- Job: join the two sides, the top and the back of a guitar's body at the tail, and anchor a strap button.
- Top and back lie 95 mm apart, inside to inside.
- The sides are 2 mm thick and 88 mm high, centred in that height. They lie flat across the block's outer face.
- Edging strips 1.5 mm thick run along the top and bottom corners, beyond the sides' edges, and need backing.
- Linings inside the sides begin 32 mm either side of the centre line.
- The button's shank is 7.9 mm thick. It enters on the centre line, 73.5 mm above the back's inner face, and reaches 12 mm into the block.
- The strap may pull sideways with 60 N, 11 mm outside the sides' outer face.
- 5,000 a year; keep it light.

The block is a piece of spruce, light and easy to glue, 64 wide to fill the space between the linings and 95 high to meet both panels. It is sawn, then routed and drilled, with long grain toward the sides because end grain glues poorly.

A housing 0.5 deep and 88.1 high crosses the outer face. The sides drop into it and are located in height. The lips left above and below stand 0.5 proud, which brings them out to the back of the 1.5 mm edging: 2 less 0.5.

At 16 mm thick, the block covers the button's 12 mm of shank with 4 to spare. The hole is 8 mm, leaving 0.1 for glue, and goes right through, so its depth needs no control. The two inner upright corners are bevelled by 8 mm.

CAD program (CadQuery, mm):

```python
"""Tail block."""

import cadquery as cq

DEPTH = 100
PANEL_T = 2.5  # laminated, so top and back don't shrink in dry air and are built flat
SIDE_T, BINDING_T, BINDING_H = 2, 1.5, 6
SIDE_H, INNER_H = DEPTH - 2 * BINDING_H, DEPTH - 2 * PANEL_T
LIP_T = SIDE_T - BINDING_T
PIN_D = 8
PIN_Z = 76
GLUE = 0.1
BLOCK_W = 64
TAIL_BLOCK_T = 16
BLOCK_BEVEL = 8


def block_section(thickness):
    half = [(BLOCK_W / 2, LIP_T), (BLOCK_W / 2, BLOCK_BEVEL - thickness), (BLOCK_W / 2 - BLOCK_BEVEL, -thickness)]
    return [(-x, y) for x, y in half] + half[::-1]


def end_block(thickness):
    """The sides lie in a housing across its outer face."""
    housing = cq.Workplane("XY", origin=(0, LIP_T, INNER_H / 2)).box(BLOCK_W, 2 * LIP_T, SIDE_H + GLUE)
    return cq.Workplane("XY").polyline(block_section(thickness)).close().extrude(INNER_H).cut(housing)


result = (
    end_block(TAIL_BLOCK_T)
    .copyWorkplane(cq.Workplane("ZX", origin=(0, LIP_T, PIN_Z - PANEL_T)))
    .hole(PIN_D)
)
```
